Design the bridge that carries a label chute under a pushing head. Datum: its front face, the head's middle, and the supporting arms' centre height (z = 0).

- Side plates stand 164 mm apart. M5 screws come in through them at z −78 and −97, 6 mm behind the front face.
- Two chute strips, 14 mm wide, bear on the front face 40 mm to either side of the middle, from z −154 to −104, each with M5 screws at z −112 and −146.
- A spring barb, 8 mm wide, is screwed to the middle of the front face by M3 screws at z −113 and −123.
- A vacuum elbow and its hose move above: keep free everything above z −95 within 50 mm of the middle.
- A jammed label may push down with 121 N, 13 mm in front of the face.
- Greenhouse air. Yearly need: 25.

The free space above the middle makes this a U: two legs go up to the side screws and a crossbar joins them below. I cut it from 12 mm 6061 plate, then drill, tap and anodise it.

The thickness comes from the ends, where M5 threads go into the plate's edge with 3.5 mm left on each side. Two screws at each end, 19 mm apart, stop the bridge from tilting. A jam gives 121 × 19 mm = 2.3 N m, which with the push itself puts about 70 N on each screw.

The legs are 24 mm wide. The crossbar runs from z −154 to −104, so it backs the chute strips over their full length and stays 9 mm under the free space. Its lower corners are cut away on a slant. The chute and barb screws go into threads right through the plate, so no nuts are needed behind it.

The model, in build123d:

```python
"""Chute bridge, drawn lying on its front face: x runs across the head from its middle, y is the brief's height z, and z runs back through the plate."""

from collections import namedtuple
from build123d import *

TUBE_S = 20
POST_Y = 105
INSIDE_Y = POST_Y - TUBE_S / 2
STUD_HEAD, STUD_SUNK = 17.9, 0.3  # a countersunk stud's head and how deep it is sunk; this part has none
HEAD_BOTTOM = -70
SIDE_T = 12
SHIM_T = 1  # between the head and each arm
HEAD_HALF = INSIDE_Y - SHIM_T
BLOCK_HALF = HEAD_HALF - SIDE_T
SIDE_FOOT = (-8, -105)
CHEEK_W = 94
CHUTE_SCREW_Y = 40
CHUTE_SCREW_Z = -129
CHUTE_SCREW_PITCH = 34
CHUTE_STRIP = (14, 50)
BRIDGE_T, BRIDGE_LEG, BRIDGE_SCREW_ZS = 12, 24, (-78, -97)
STRIPPER_Z = -108
STRIPPER_SCREWS = (5, 15)
PZ = (0, 0, 1)
NZ = (0, 0, -1)
UP, DOWN = (Align.CENTER, Align.CENTER, Align.MIN), (Align.CENTER, Align.CENTER, Align.MAX)
SIDES = (-1, 1)
BREAK = 0.5  # lead-in on turned ends and reamed holes
DRILL_POINT = 0.3  # in diameters
PITCH = {3: 0.5, 4: 0.7, 5: 0.8, 6: 1, 8: 1.25, 10: 1.5, 16: 1.5}
Bore = namedtuple("Bore", "kind at along d depth", defaults=[0])  # kind: drill, ream or tap through; sunk for a thread under a stud's head, blind for a blind thread, port for a plain blind hole


def core_depth(hole):
    """How deep the tap drill goes under a blind thread."""
    return hole.depth + 3 * PITCH[hole.d]


def bore(holes):
    """Cuts drilled, reamed and tapped holes into the part that is being built."""
    for hole in holes:
        with Locations(Plane(hole.at, z_dir=hole.along)):
            Cylinder(hole.d / 2, hole.depth, align=UP, mode=Mode.SUBTRACT)
            if hole.kind == "blind":
                Cylinder((hole.d - PITCH[hole.d]) / 2, core_depth(hole), align=UP, mode=Mode.SUBTRACT)
            if hole.kind == "port":
                with Locations((0, 0, hole.depth)):
                    Cone(hole.d / 2, 0, DRILL_POINT * hole.d, align=UP, mode=Mode.SUBTRACT)
            if hole.kind == "sunk":
                Cone(STUD_HEAD / 2 + STUD_SUNK, 0, STUD_HEAD / 2 + STUD_SUNK, align=UP, mode=Mode.SUBTRACT)
            if hole.kind == "ream":
                Cone(hole.d / 2 + BREAK, hole.d / 2, BREAK, align=UP, mode=Mode.SUBTRACT)
                with Locations((0, 0, hole.depth)):
                    Cone(hole.d / 2, hole.d / 2 + BREAK, BREAK, align=DOWN, mode=Mode.SUBTRACT)


def plate(outline, t, corner=0, holes=(), drilled=()):
    """A flat piece on z = 0 from its outline; holes, as (x, y, d), are cut with it, the drilled ones afterwards."""
    with BuildPart() as piece:
        with BuildSketch() as blank:
            Polygon(*outline, align=None)
            if corner:
                fillet(blank.vertices(), corner)
            for x, y, d in holes:
                with Locations((x, y)):
                    Circle(d / 2, mode=Mode.SUBTRACT)
        extrude(amount=t, dir=PZ)
        bore(drilled)
    return piece.part


def mirrored(half):
    """An outline that is symmetric about x = 0, from its right half."""
    return [*half, *[(-x, y) for x, y in reversed(half)]]


def grid(pitch_x, pitch_y):
    return [(a * pitch_x / 2, b * pitch_y / 2) for a in SIDES for b in SIDES]


CHUTE_SCREWS = [(y, CHUTE_SCREW_Z + z) for y, z in grid(2 * CHUTE_SCREW_Y, CHUTE_SCREW_PITCH)]
BRIDGE_HOLES = [*[Bore("tap", (y, z, BRIDGE_T), NZ, 5, BRIDGE_T) for y, z in CHUTE_SCREWS],
                *[Bore("tap", (0, STRIPPER_Z - down, BRIDGE_T), NZ, 3, BRIDGE_T) for down in STRIPPER_SCREWS],
                *[Bore("blind", (s * BLOCK_HALF, z, BRIDGE_T / 2), (-s, 0, 0), 5, 10) for s in SIDES for z in BRIDGE_SCREW_ZS]]

low, high = [CHUTE_SCREW_Z + s * CHUTE_STRIP[1] / 2 for s in SIDES]
inner = BLOCK_HALF - BRIDGE_LEG
half = [(CHEEK_W / 2 + 3, low), (BLOCK_HALF, SIDE_FOOT[1] - 3), (BLOCK_HALF, HEAD_BOTTOM), (inner, HEAD_BOTTOM), (inner, high)]

result = plate(mirrored(half), BRIDGE_T, 3, drilled=BRIDGE_HOLES)
```
